- The brace of a suspension wishbone: it keeps the wheel from swinging fore and aft.
- Datum: the inner pivot of the wishbone's straight leg, a 20 mm steel bar. x runs along the leg, y toward the second pivot.
- At x = 130 the leg offers a flat, 7 mm off its centre line and facing +y.
- The second pivot is a rod end centred at x = 0, y = 118. Its bolt runs along y, and the rod end tilts only a few degrees on it. Its M10 stud points along +x and ends 48 mm from the centre, behind a 5 mm jam nut.
- Load at the second pivot: 400 N along x, either way, doubled in kerb knocks.
- Needed: 16 a year. Exposed to mud and stones.

A straight diagonal would be shorter, but it would reach the second pivot at about 40 degrees, far beyond what the rod end can tilt. So the brace leaves the leg square and turns through 90 degrees, and its free end runs parallel to the leg.

I bend it from 16 mm S355 rod, which welds to the leg's flat. One bend of 66 mm radius, over four diameters, needs no special tooling. It leaves 45 mm straight at the leg and 32 at the free end. That second straight holds the M10 thread, 19 deep, with 3 mm of wall round it. The thread is tapped after welding, and the brace is powder coated with the leg.

The worst section is at the weld: 400 N x 111 mm = 44 N m. On a modulus of 402 mm³ that is 110 MPa, and 221 in a kerb knock, against a yield of 355.

CAD program (build123d, mm):

```python
"""Wishbone bow."""

import math
from dataclasses import dataclass
from build123d import *

PIVOT_SPAN = 118
ROD_START = 32
LEG_FLAT = 7
BOW_D = 16
BOW_R = 66
BOW_AT = 130
X = Vector(1, 0, 0)
Y = Vector(0, 1, 0)
CUT = Mode.SUBTRACT
PITCH = {2: 0.4, 2.5: 0.45, 3: 0.5, 4: 0.7, 5: 0.8, 6: 1, 8: 1.25, 10: 1.5}


def facing(way, *points):
    """Places on a face whose outward normal is way."""
    return [Location(Plane(p, z_dir=way)) for p in points]


@dataclass
class Holes:
    """Like holes; each runs along -z of its place."""
    places: list
    d: float
    depth: float
    tap: float = 0
    tap_depth: float = 0
    sink: float = 0
    counterbore: tuple = (0, 0)
    end: str = "through"  # or "point", "flat"
    ream: bool = False

    def seats(self):
        return [p * Pos(0, 0, -self.counterbore[1]) for p in self.places]


def tapped(places, m, depth, blind=False):
    return Holes(places, round(m - PITCH[m], 2), depth + blind * 2 * PITCH[m], m, depth, end="point" if blind else "through")


def drill(holes):
    for h in holes:
        r, (wide, sunk) = h.d / 2, h.counterbore
        mouth = ([(h.sink / 2 + 0.2, 0.2), (r, r - h.sink / 2)] if h.sink else [(wide / 2, 0), (wide / 2, -sunk), (r, -sunk)] if wide
                 else [(h.tap / 2, 0), (h.tap / 2, -h.tap_depth), (r, -h.tap_depth)] if h.tap else [(r, 0)])
        wall = mouth[:-1] if h.tap_depth == h.depth else [*mouth, (r, -h.depth)]
        section = Plane.XZ * outline((0, wall[0][1]), *wall, (0, -h.depth - (h.end == "point") * r / math.tan(math.radians(59))))
        with Locations(*h.places):
            add(Solid.revolve(section, 360, Axis.Z), mode=CUT)


def outline(*corners):
    """A face through corners (u, v) or (u, v, radius)."""
    spots, ends = [Vector(*c[:2]) for c in corners], []
    for k, (corner, at) in enumerate(zip(corners, spots)):
        if len(corner) == 2:
            ends.append((at, None, at))
            continue
        a, b = (spots[k - 1] - at).normalized(), (spots[(k + 1) % len(spots)] - at).normalized()
        half = math.acos(a.dot(b)) / 2
        ends.append((at + a * corner[2] / math.tan(half), at + (a + b).normalized() * corner[2] * (1 / math.sin(half) - 1), at + b * corner[2] / math.tan(half)))
    return closed(ends)


def closed(arcs):
    edges = []
    for (start, middle, end), following in zip(arcs, arcs[1:] + arcs[:1]):
        if middle is not None:
            edges.append(Edge.make_three_point_arc(start, middle, end))
        if (following[0] - end).length > 1e-6:
            edges.append(Edge.make_line(end, following[0]))
    return Face(Wire(edges))


BOW_HOLES = [tapped(facing(-X, (ROD_START, PIVOT_SPAN, 0)), 10, 19, blind=True)]

with BuildPart() as bow:
    with BuildLine():
        FilletPolyline((BOW_AT, LEG_FLAT), (BOW_AT, PIVOT_SPAN), (ROD_START, PIVOT_SPAN), radius=BOW_R)
    with BuildSketch(Plane((BOW_AT, LEG_FLAT, 0), z_dir=Y)):
        Circle(BOW_D / 2)
    sweep()
    drill(BOW_HOLES)

result = bow.part
```
